A conical powder hopper, 1.2 mm stainless sheet, is turned by a round belt, 10 mm thick. We need the ring on the cone that the belt runs in. 300 a year.

Datum: the belt's plane, square to the cone's axis. There the cone's outside radius is 101.7 mm, and it grows by 0.277 mm per mm upward. The driving pulley has a pitch radius of 40 mm and turns at 64 rpm; the hopper should make about 20 rpm. The peak torque is 15 N m.

Two track rollers, 35 mm in diameter and 15.9 mm wide, take the belt's pull by running on the ring's rim between the belt's two strands, where the groove is empty. Their axes are 141.5 mm from the cone's, adjustable by 2 mm either way. A fixed plate begins 10 mm above the belt's plane. Powder falls on the ring, and it is washed with the hopper.

The speeds fix the pitch radius: 40 × 64 / 20.5 = 125 mm. At 15 N m the belt then pulls 15 / 0.125 = 120 N.

The ring is 304, like the hopper, so it can be welded to the sheet and washed with it. A blank is laser-cut from plate, which saves turning away a solid disc, and then turned to shape. The inside follows the cone's taper, from a radius of 99.8 to 103.6 mm, so the ring seats itself on the cone before welding.

The ring is 14 mm wide, which leaves 3 mm to the plate above. The groove is a 5 mm radius centred on the pitch circle. The rim is 124 mm in radius, so the groove is 4 mm deep and 9.8 mm wide at the top. About 2 mm of plain rim remains on each side for the track rollers. With 17.5 mm rollers on a 124 mm rim, the axes come at exactly 141.5 mm.

The part in build123d (millimetres):

```python
"""Belt ring. z runs up the cone's axis; the belt's plane, the brief's datum, is at z = 430."""

from math import radians, sin, tan
from build123d import *

CUT = Mode.SUBTRACT


def outline(corners):
    """A face through corners (u, v) or (u, v, radius)."""
    spots, runs = [Vector(c[0], c[1]) for c in corners], []
    for k, corner in enumerate(corners):
        here = spots[k]
        if len(corner) < 3 or not corner[2]:
            runs.append([here])
            continue
        back, on = (spots[k - 1] - here).normalized(), (spots[(k + 1) % len(spots)] - here).normalized()
        half, r = radians(back.get_angle(on)) / 2, corner[2]
        runs.append([here + back * (r / tan(half)), here + (back + on).normalized() * (r / sin(half) - r), here + on * (r / tan(half))])
    return linked(runs)


def linked(runs):
    """A face through single points and three-point arcs, with straight lines between them."""
    edges = []
    for run, following in zip(runs, runs[1:] + runs[:1]):
        if len(run) == 3:
            edges.append(Edge.make_three_point_arc(*run))
        if (Vector(run[-1]) - Vector(following[0])).length > 1e-5:
            edges.append(Edge.make_line(run[-1], following[0]))
    return Face(Wire(edges))


def spun(profile, mode=Mode.ADD):
    """Revolves a closed profile (r, z) about z."""
    revolve(Plane.XZ * outline(profile), Axis.Z, mode=mode)


CONE_S = (135, 590)
CONE_R = (20, 146)
RING_S, RING_R, CORD = 430, 125, 10  # round belt: plane, pitch radius on the hopper, thickness
CORD_RIM = 7


def cone_r(s):
    """The hopper's outside."""
    return CONE_R[0] + (CONE_R[1] - CONE_R[0]) * (s - CONE_S[0]) / (CONE_S[1] - CONE_S[0])


low, top = RING_S - CORD_RIM, RING_S + CORD_RIM
with BuildPart() as ring:
    spun([(cone_r(low), low), (RING_R - 1, low), (RING_R - 1, top), (cone_r(top), top)])
    with Locations((0, 0, RING_S)):
        Torus(RING_R, CORD / 2, mode=CUT)

result = ring.part
```
